A bench instrument for acid digestion stands in a fume hood. This part is its outer skin at the front and both sides, and the service door to its drives.

Datum: cabinet's middle (x), front face (y), bench (z).
- Cover z 12 to 182, x ±395, y 0 to 445.
- Inside it stand two frame plates, 787.2 mm wide, with front edges at y 1.4 and 8.8 mm corner radii. Side plates have their outer faces at x ±393.8, with M4 threads at y 250 and 400, z 24.
- It must come off forward while deck and gantry stay. On each side, rail mounts at y 108.5 to 445, z 94.5 to 149.5 remain; they will be made as thick as this part. Housings on them, y 103 to 482, z 89 to 155, can clamp its edges.
- It carries an M22 stop button on the right at y 128, z 46. The side plate behind it has a slot for its body and nut, 30 mm high and open to the front. The button's leads have slack, and unplug once the cover is partly out.
- Acid fumes and drips; wiped daily.
- 200 a year.

One sheet covers three sides, so there is no seam at the front for acid to enter. I use 1.2 mm 304, laser-cut and folded twice to a 10 mm outer radius, which follows the frame plates' corners.

To slide forward past the rail mounts, each side has a notch 56 mm high, from y 108 and open to the back. That leaves 0.5 mm round the mounts. The housings overlap the notch's edges by 5 mm and hold the narrow upper strip, which has no screws of its own. Two 4.5 mm holes per side take M4 screws low down, where they are reached below the housings. A 22.6 mm hole takes the stop button, which travels with the skin.

304 resists nitric acid well but can pit under hydrochloric drips, so wiping remains necessary.

The part in build123d (millimetres):

```python
"""Wrap."""

from functools import cache
from build123d import *

RIGHT = (1, 0, 0)
BACK = (0, 1, 0)
CLEAR = {3: 3.4, 4: 4.5, 5: 5.5}
WIDTH, HEIGHT, CORNER_R, SKIN = 790, 170, 10, 1.2
DEPTH = 445
FOOT_H = 12
WALL_X = WIDTH / 2
NOTCH_Y = 108
NOTCH_Z = 122
NOTCH_H = 56
WRAP_SCREWS = [(y, 24) for y in (250, 400)]
STOP_AT = (128, 46)
STOP_D = 22
HANGING = (Align.CENTER, Align.CENTER, Align.MAX)
CUT = Mode.SUBTRACT


def facing(point, way, across=None):
    """A place at point whose z runs along way."""
    return Plane(point, x_dir=across or (BACK if abs(Vector(way).X) > 0.9 else RIGHT), z_dir=way).location


def holes(points, way, d, depth, lead_in=0):
    """Holes from points on a face that looks along way."""
    with Locations(*[facing(p, way) for p in points]):
        Cylinder(d / 2, depth, align=HANGING, mode=CUT)
        if lead_in:
            Cone(d / 2, d / 2 + lead_in, lead_in, align=HANGING, mode=CUT)


def strip(plane, path, thickness, radius, width):
    """Bent sheet whose middle runs through path; radius is the inside one."""
    with BuildLine(plane, mode=Mode.PRIVATE) as middle:
        FilletPolyline(*path, radius=radius + thickness / 2)
    start, heading = plane.from_local_coords(path[0]), plane.from_local_coords(path[1]) - plane.from_local_coords(path[0])
    with BuildSketch(Plane(start, x_dir=plane.z_dir, z_dir=heading)) as section:
        Rectangle(width, thickness, align=(Align.MIN, Align.CENTER))
    sweep(section.sketch, middle.wire())


@cache
def make_wrap():
    """With its four screws out and the side housings' screws eased, it draws off forward, and lays lifts and shakers open."""
    x, y = WALL_X - SKIN / 2, SKIN / 2
    with BuildPart() as wrap:
        strip(Plane.XY.offset(FOOT_H), [(-x, DEPTH), (-x, y), (x, y), (x, DEPTH)], SKIN, CORNER_R - SKIN, HEIGHT)
        with BuildSketch(Plane.YZ), Locations((NOTCH_Y, NOTCH_Z)):
            RectangleRounded(DEPTH, NOTCH_H, 3, align=(Align.MIN, Align.CENTER))
        extrude(amount=WALL_X, both=True, mode=CUT)
        holes([(WALL_X, y, z) for y, z in WRAP_SCREWS], RIGHT, CLEAR[4], WIDTH)
        holes([(WALL_X, *STOP_AT)], RIGHT, STOP_D + 0.6, SKIN)
    return wrap.part


result = make_wrap()
```
